In the barrel of a fire monitor, a broken-up water jet has to draw in air and mix with it to make foam. Your part is the duct where that happens.

Distances run forwards from its rear end. It slips over a round aluminium head, 90.7 mm in diameter and 20 mm long, with six M4 tapped holes spaced evenly round it at 11 mm. The nozzle, 42 mm outside with a 28 mm throat, ends at 47 mm. A protective ring will be made to fit the front end. The whole duct must end within 650 mm.

Up to 2 kg of water and foam lies in it; the jet's reaction is taken by the nozzle, not here. It stands outdoors and gets knocked. Sixty a year are needed.

The duct carries no pressure and little weight. Even with all 2 kg at the mouth, the moment at the screws is about 11 N·m, and the stress stays near 1 MPa. Standard 6063-T6 tube, 95 × 2, therefore does the job. Its nominal 91 mm bore leaves only 0.3 mm over the head, and extruded tube can vary by more than that. So it needs sawing to 570 mm, boring to 91.0 mm over the first 22 mm wherever the head won't enter, drilling on an indexing jig, and painting with those 22 mm masked inside.

Air must enter where the jet leaves the nozzle. Eight 14 mm holes are centred 49 mm from the rear end, 2 mm ahead of the nozzle's tip. Together they open 1,230 mm², twice the throat's area, and 23 mm of metal remains between neighbours. Six 4.5 mm holes at 11 mm take the M4 screws.

How well this length and air area make foam can't be settled by sums. Both are to be tested under flow, and both are cheap to change.

CAD program (CadQuery, mm):

```python
"""Foam tube. It lies along z, which counts from the monitor's elevation axis: the rear end is at z = 393, the front end at z = 963."""

import math

import cadquery as cq

CLEAR = {2.5: 2.7, 3: 3.4, 4: 4.5, 5: 5.5, 6: 6.6}
TUBE_D, TUBE_WALL, TUBE_Z, MOUTH = 95, 2, 393, 966
TUBE_SCREW_Z = 404
TUBE_SCREWS = 6
AIR_Z = 442
AIR_D = 14
AIR_HOLES = 8
MOUTH_LIP = 3


def radial(d, z, count):
    """Places for holes or screws that go in from the diameter d."""
    angles = [2 * math.pi * k / count for k in range(count)]
    return [
        cq.Plane(
            origin=(d / 2 * math.cos(a), d / 2 * math.sin(a), z),
            xDir=(0, 0, 1),
            normal=(math.cos(a), math.sin(a), 0),
        )
        for a in angles
    ]


TUBE_BORE, TUBE_END = TUBE_D - 2 * TUBE_WALL, MOUTH - MOUTH_LIP

tube = (
    cq.Workplane("XY", origin=(0, 0, TUBE_Z))
    .circle(TUBE_D / 2)
    .circle(TUBE_BORE / 2)
    .extrude(TUBE_END - TUBE_Z)
)
for place in radial(TUBE_D, AIR_Z, AIR_HOLES):
    tube = tube.cut(cq.Workplane(place).circle(AIR_D / 2).extrude(-TUBE_D / 8))
for place in radial(TUBE_D, TUBE_SCREW_Z, TUBE_SCREWS):
    tube = tube.cut(cq.Workplane(place).circle(CLEAR[4] / 2).extrude(-TUBE_D / 8))

result = tube
```
